A small servo's last gear but one needs its wheel. The wheel is driven at 2.78:1 by a case-hardened pinion of 9 teeth, module 0.3, 20°, shift +0.45, whose axis is 5.25 mm away. It carries 0.12 N m when the servo stalls.

It sits on the lower end of another pinion and must turn with it. There that pinion's 10 teeth (module 0.3, shift +0.3) are turned down to 3.2 mm across, over a length of 1.2.

Other gears pass above and below: between them are 1.7 mm of height, and the wheel needs air on both sides. A shaft 3.7 mm across stands 6.15 mm from the wheel's axis. The gears are greased and run dry of water. We make 200,000 a year, and can't cut teeth finer than module 0.3.

Contact pressure picks the steel. The torque puts 34 N on the flanks, and over a 1.2 mm face with an equivalent radius of 0.42 mm that makes about 1,600 MPa. Brass or tempered steel won't stand it, so the wheel is hobbed from 16MnCr5 and case-hardened.

The ratio asks for 25 teeth. At module 0.3 the plain centre distance is 5.1, and the pair has to fill 5.25. The pinion brings a shift of 0.45 and the wheel adds 0.1. Its tips are then 8.16 across and pass the neighbouring shaft by 0.2 mm.

A thickness of 1.2 leaves 0.25 above and below. At the root that gives 32 N / (1.2 x 0.3 x 0.36), about 250 MPa.

The bore is broached to the shape of the pinion's cut-down teeth, 0.02 tight on each flank and clear at root and tip. The flanks carry the torque, so no key or weld is needed.

The part in build123d (millimetres):

```python
"""Fourth wheel."""

import math
from collections import namedtuple
from build123d import *

module, pressure_angle = 0.3, 20  # the finest module that we can cut
backlash, close_backlash = 0.02, 0.01  # each tooth is that much thinner; this wheel and the pinion that drives it run closer
Gear = namedtuple("Gear", "teeth shift addendum thin", defaults=[backlash])
fourth_wheel = Gear(25, 0.1, 1, close_backlash)
fourth_pinion = Gear(10, 0.3, 1)


def tip_d(gear):
    return module * (gear.teeth + 2 * gear.addendum + 2 * gear.shift)


def root_d(gear):
    return module * (gear.teeth - 2.5 + 2 * gear.shift)


def stub_d(pinion):
    """Where a wheel sits on a pinion, the teeth are turned down to 0.6 of their height and serve as a spline."""
    return round(root_d(pinion) + 0.6 * (tip_d(pinion) - root_d(pinion)), 1)


fourth_wheel_t = 1.2
spline_fit = 0.02


def level(z):
    return Plane.XY.offset(z)


def tooth_points(gear, top=None):
    """Radius and half angle along an involute flank: at the root, where the involute starts, half way up and at the tip."""
    alpha, pitch_r = math.radians(pressure_angle), module * gear.teeth / 2
    base_r, root_r, tip_r = pitch_r * math.cos(alpha), root_d(gear) / 2, (top or tip_d(gear)) / 2
    thick = module * (math.pi / 2 + 2 * gear.shift * math.tan(alpha)) - gear.thin

    def half_angle(r):
        at = math.acos(base_r / max(r, base_r))
        return math.degrees(thick / (2 * pitch_r) + math.tan(alpha) - alpha - math.tan(at) + at)

    start_r = max(base_r, root_r) if base_r > root_r + 0.02 else root_r
    return [(r, half_angle(r)) for r in (root_r, start_r, (start_r + tip_r) / 2, tip_r)]


def polar(r, angle):
    return (r * math.cos(math.radians(angle)), r * math.sin(math.radians(angle)))


def gear_outline(gear, z=0.0, round_root=False):
    """Involute teeth, the first one on +x. A round root is one arc from flank to flank."""
    root, start, middle, tip = tooth_points(gear)
    pitch, foot = 360 / gear.teeth, start if round_root else root
    with BuildSketch(level(z)) as outline:
        with BuildLine():
            for k in range(gear.teeth):
                for side in (-1, 1):
                    at = [polar(r, k * pitch + side * half) for r, half in (foot, start, middle, tip)]
                    if start != foot:
                        Line(at[0], at[1])
                    ThreePointArc(*at[1:])
                ThreePointArc(*(polar(tip[0], k * pitch + side * tip[1]) for side in (-1, 0, 1)))
                ThreePointArc(*(polar(r, k * pitch + a) for r, a in (foot, (root[0], pitch / 2), (foot[0], pitch - foot[1]))))
        make_face()
    return outline.sketch


def toothed_bore(pinion):
    """Corners of the bore that is pressed on a pinion's stub teeth: tight on the flanks, clear at root and tip."""
    root, start, middle, tip = tooth_points(pinion._replace(thin=pinion.thin + 2 * spline_fit), top=stub_d(pinion))
    flank = [(root[0] + 0.04, root[1]), middle, (tip[0] + 0.02, tip[1])]
    return [polar(r, 360 * k / pinion.teeth + side * half) for k in range(pinion.teeth) for side in (-1, 1) for r, half in flank[::-side]]


gear = fourth_wheel
thick = fourth_wheel_t
pinion = fourth_pinion
round_root = False

with BuildPart() as wheel:
    extrude(gear_outline(gear, round_root=round_root), amount=thick)
    with BuildSketch():
        Polygon(*toothed_bore(pinion), align=None)
    extrude(amount=thick, mode=Mode.SUBTRACT)

result = wheel.part
```
